This cap closes the rear of a drone's battery and houses its sprung latch. Across is x, height y from the floor, and z runs aft: the battery's rear face lies at z 54.7, an arch of 29.3 half width at y 43, top 88.2, exponent 3.8, closed only above y 53.4; below that just the shell's side walls, 1.2 mm thick, run down to y 47.5 and leave the middle open; a stripe 29 wide stands 0.7 mm higher along its top and runs on over the cap. The face has two locating lips 1 mm long and 1.3 mm inside the outline. The latch slides up that face by 2 mm; it is 20 wide, with a finger grip 16.6 wide from y 63.6 to 74.3 that reaches z 61.5, and a spring 4.5 across above it that presses up at y 85 with 3.8 to 5.9 N. Below, a rail plate reaches z 60 and a lamp housing, ±12.6 wide and up to y 49.3, reaches z 61; flame rating UL 94 V-0, 50,000 a year.

The latch needs a cover that is also its guide and its stop, so I make the cap a shallow cup, 7.3 mm long outside, in the battery's own flame-rated PC-ABS, which also welds well to a shell of its kind.

The rear wall's inside is at z 60.3, just clear of the rail plate, which slides in through the cup's open front. A notch leaves at least 0.3 mm round the lamp housing.

The window for the grip is 12.7 mm high, 2 mm more than the grip, so its two ends stop the latch at both ends of its travel. Ribs on either side guide the latch with 0.15 mm of play, and a block under the roof takes the spring. The side wall is 1.2 mm and fits over the locating lips. The middle of the rear face is sunk by 0.5 mm, which brings it level with the grip, and a small rib lies under the window.

CAD program (CadQuery, mm):

```python
"""Tail cap."""

import math
import cadquery as cq

DRAFT = 1
WALL = 1.2
CORNER_R, ROOT_R = 0.6, 0.3  # inside the mouldings: between walls, and at the roots of ribs
COVER_Z = 53.2
WAIST = 43  # the body's widest line
BODY_HALF, BODY_TOP, BODY_FULL = 29.3, 88.2, 3.8
CAP_X = 54.7
TAIL_X = 62
STRIPE_HALF, STRIPE_H = 14.6, 0.7
TRAY_Z = COVER_Z + 0.2
TRAY_TOP = TRAY_Z + WALL
TAIL_WALL, PANEL_SINK, NUB = 1.7, 0.5, (5.5, 50.4, 53)  # the nub over the lamp: width, foot, tip
GRIP_HALF, GRIP_Z, LATCH_TRAVEL, THUMB_RIB_Z = 8.3, (63.6, 74.3), 2, 60.3
LATCH_HALF = 10
SPRING_D = 4.5
SPRING_Z = 77.5
SPRING_FITTED = 7.5
LENS_HALF = (8.7, 10.3)
LENS_Z = (31.6, 47)


def tan(degrees):
    return math.tan(math.radians(degrees))


def slab(x, y, z, draft=DRAFT):
    """A drafted block over the spans x and y, full size at z[0]; a single number is a half width."""
    (x0, x1), (y0, y1) = ((s if isinstance(s, tuple) else (-s, s)) for s in (x, y))
    foot = cq.Plane(((x0 + x1) / 2, (y0 + y1) / 2, z[0]), (1, 0, 0), (0, 0, z[1] - z[0]))
    return cq.Workplane(foot).rect(x1 - x0, y1 - y0).extrude(abs(z[1] - z[0]), taper=draft)


def span(middle, size):
    return middle - size / 2, middle + size / 2


def arch(half, high, full, base=0):
    """The body's section above its waist (below it, if high is negative): a superellipse whose sides lean in by 1.2 degrees."""
    lean, turns = abs(high) * tan(1.2), [k * math.pi / 400 for k in range(401)]
    rise = [math.sin(t) ** (2 / full) if 0 < k < 400 else 0 for k, t in enumerate(turns)]
    fine = [
        cq.Vector((half - lean * r) * math.copysign(abs(math.cos(t)) ** (2 / full), math.cos(t)), base + (high - base) * r)
        for t, r in zip(turns, rise)
    ]
    run = [0]
    for a, b in zip(fine, fine[1:]):
        run.append(run[-1] + (b - a).Length)
    spots = [(sum(r <= s for r in run) - 1, s) for s in (run[-1] * k / 16 for k in range(1, 16))]
    points = [fine[0], *(fine[i] + (fine[i + 1] - fine[i]) * ((s - run[i]) / (run[i + 1] - run[i])) for i, s in spots), fine[-1]]
    ways = [cq.Vector(-lean, way * high).normalized() * (run[-1] / 16) for way in (1, -1)]
    return cq.Edge.makeSpline(points, tangents=ways, parameters=list(range(17)), scale=False)


def closed(edge):
    return cq.Wire.assembleEdges([edge, cq.Edge.makeLine(edge.endPoint(), edge.startPoint())])


def cap_hull(x0, x1, inset, lean, raised=0):
    """The tail cap's section from x0 to x1 in its own axes, narrowing aft."""
    shrink = (x1 - x0) * tan(lean)
    sections = [
        closed(arch(BODY_HALF - inset - d, BODY_TOP + raised - WAIST - inset - d, BODY_FULL, d - 3 * bool(inset)))
        .moved(cq.Location((0, WAIST, x)))
        for x, d in ((x0, 0), (x1, shrink))
    ]
    return cq.Workplane(obj=cq.Solid.makeLoft(sections, True))


TAIL_IN = TAIL_X - TAIL_WALL


def latch_guide(side):
    """A rib with a rounded root on both sides."""
    x, y = side * (LATCH_HALF + 0.75), (TRAY_TOP, BODY_TOP - 0.7)
    rib = slab(span(x, WALL), y, (TAIL_IN + 0.1, CAP_X + 0.2), 0.5).union(
        slab(span(x, 2 * WALL), (y[0] - 1, y[1] + 0.1), (TAIL_IN, TAIL_IN + 0.2), 0)
    )
    root = cq.selectors.BoxSelector((x - 0.8, y[0], TAIL_IN - 0.05), (x + 0.8, y[1], TAIL_IN + 0.05))
    return rib.edges("|Y").edges(root).fillet(ROOT_R)


def window(width, height, middle, r):
    """A cutter with rounded corners through the tail wall."""
    return (
        cq.Workplane("XY", origin=(0, middle, TAIL_IN))
        .sketch().rect(width, height).vertices().fillet(r).finalize()
        .extrude(TAIL_WALL)
    )


stripe = cap_hull(CAP_X, TAIL_X, 0, DRAFT, STRIPE_H).intersect(
    slab(STRIPE_HALF, (BODY_TOP - 5, BODY_TOP + 2), (CAP_X, TAIL_X))
)
part = (
    cap_hull(CAP_X, TAIL_X, 0, DRAFT)
    .union(stripe)
    .cut(cap_hull(CAP_X - 1, TAIL_IN, WALL, DRAFT))
)
# the corner between the tail wall and the arch, not the wall's open lower edge
part = (
    part.edges()
    .filter(lambda e: abs(e.Center().z - TAIL_IN) < 1e-3 and e.Center().y > WAIST + 1)
    .fillet(CORNER_R)
)
part = part.cut(slab(STRIPE_HALF + 0.4, (WAIST - 1, BODY_TOP - 4), (TAIL_X, TAIL_X - PANEL_SINK), 10))  # sunk middle panel
part = part.union(slab(GRIP_HALF, span(THUMB_RIB_Z, 1.1), (TAIL_X - PANEL_SINK, TAIL_X), 15))  # rib under the latch
part = part.union(
    cq.Workplane("XY", origin=(0, 0, TAIL_X - PANEL_SINK))
    .polyline([(-NUB[0] / 2, NUB[1]), (NUB[0] / 2, NUB[1]), (0, NUB[2])])
    .close()
    .extrude(PANEL_SINK, taper=15)
)
for side in (-1, 1):  # the latch's guides
    part = part.union(latch_guide(side))
part = part.union(
    slab(SPRING_D / 2 + 1, (SPRING_Z + SPRING_FITTED, BODY_TOP - 0.7), (TAIL_IN + 0.1, CAP_X + 0.2), 0.5)
)  # the spring's seat

grip_height = GRIP_Z[1] - GRIP_Z[0] + LATCH_TRAVEL
part = part.cut(window(2 * GRIP_HALF + 0.5, grip_height, GRIP_Z[0] + grip_height / 2, 0.6))
part = part.cut(window(2 * LENS_HALF[1] + 5.4, 12, LENS_Z[1] + 2.6 - 12 / 2, 1.5))  # clears the lamp

result = part
```
